A deep-sea instrument cage stands on three short legs under its lower ring. Design the leg; 12 are needed a year. Heights are from its lower end.

- Above: the ring, a horizontal 6061 aluminium tube of 40 mm diameter, with its axis at 165 mm. The joint is permanent.
- Below: a plastic foot plug with a spigot of 29.4 mm diameter and 40 mm length, and a 48 mm shoulder that bears on the leg's end. An M6 bolt crosses leg and spigot at 20 mm, pointing at the cage's axis. The plug has a 10 mm bore, open to the sea.
- Load: 1.5 kN down each leg, doubled when the cage is set down hard.
- Five years in sea water at 600 bar. No closed space may remain.

The leg has to weld to an aluminium ring, so it is 6061 tube too, sawn and coped. I take 40 × 5 mm. Its 30 mm bore gives the spigot 0.6 mm of play, and its end lies wholly on the 48 mm shoulder. Load doesn't set the wall: 3,000 N on the 484 mm² left beside the bolt hole is only 6 MPa.

The upper end is coped with a 40.25 mm cutter on the ring's axis. The ears end at 154 mm, 11 short of that axis, so they reach partly round the ring and give the weld a long seam.

A 6.6 mm hole at 20 mm takes the plug's bolt. A 6 mm hole at 105 mm, clear of the weld, lets air out as water enters through the plug. The little air left above it is open to the sea, so it can't crush the tube.

CAD program (build123d, mm):

```python
"""Leg."""

from build123d import *

TUBE_D, TUBE_WALL = 40, 5  # outside diameter and wall
COPE_D, COPE_EAR = 40.25, 11  # cutter, and how far a coped end stops short of the other tube's axis
FLOOD_D, FLOOD_FROM_END = 6, 60  # flood holes
LOW_Z = 460
M6_HOLE = 6.6
FOOT_H = 100
ARM_H = 160
ARM_TOP = FOOT_H + ARM_H
SEAT_H = 35
SEAT_SPIGOT = 40
LEG_END = ARM_TOP + SEAT_H
BASE = (Align.CENTER, Align.CENTER, Align.MIN)


def cross_hole(d, z, length, along="Y"):
    """A hole of diameter d straight through the z axis."""
    with Locations((0, 0, z)):
        return Cylinder(d / 2, length, rotation=(90, 0, 0) if along == "Y" else (0, 90, 0), mode=Mode.PRIVATE)


def strut(start, end, copes, holes, d=TUBE_D, wall=TUBE_WALL, notch=None):
    """A straight tube along z. copes: (z, axis) of the tubes that it meets; holes: (d, z, axis);
    notch: the z of a third tube that comes in from +x."""
    with BuildPart() as tube:
        with BuildSketch(Plane.XY.offset(start)):
            Circle(d / 2)
            Circle(d / 2 - wall, mode=Mode.SUBTRACT)
        extrude(amount=end - start)
        for size, z, along in [(COPE_D, *cope) for cope in copes] + holes:
            add(cross_hole(size, z, 2 * d, along), mode=Mode.SUBTRACT)
        if notch is not None:
            with Locations(Plane.YZ * Pos(0, notch)):
                Cylinder(COPE_D / 2, d, align=BASE, mode=Mode.SUBTRACT)
    return tube.part


LEG = dict(start=0, end=LOW_Z - LEG_END - COPE_EAR, copes=[(LOW_Z - LEG_END, "Y")], holes=[(M6_HOLE, SEAT_SPIGOT / 2, "X"), (FLOOD_D, LOW_Z - LEG_END - FLOOD_FROM_END, "Y")])

result = strut(**LEG)
```
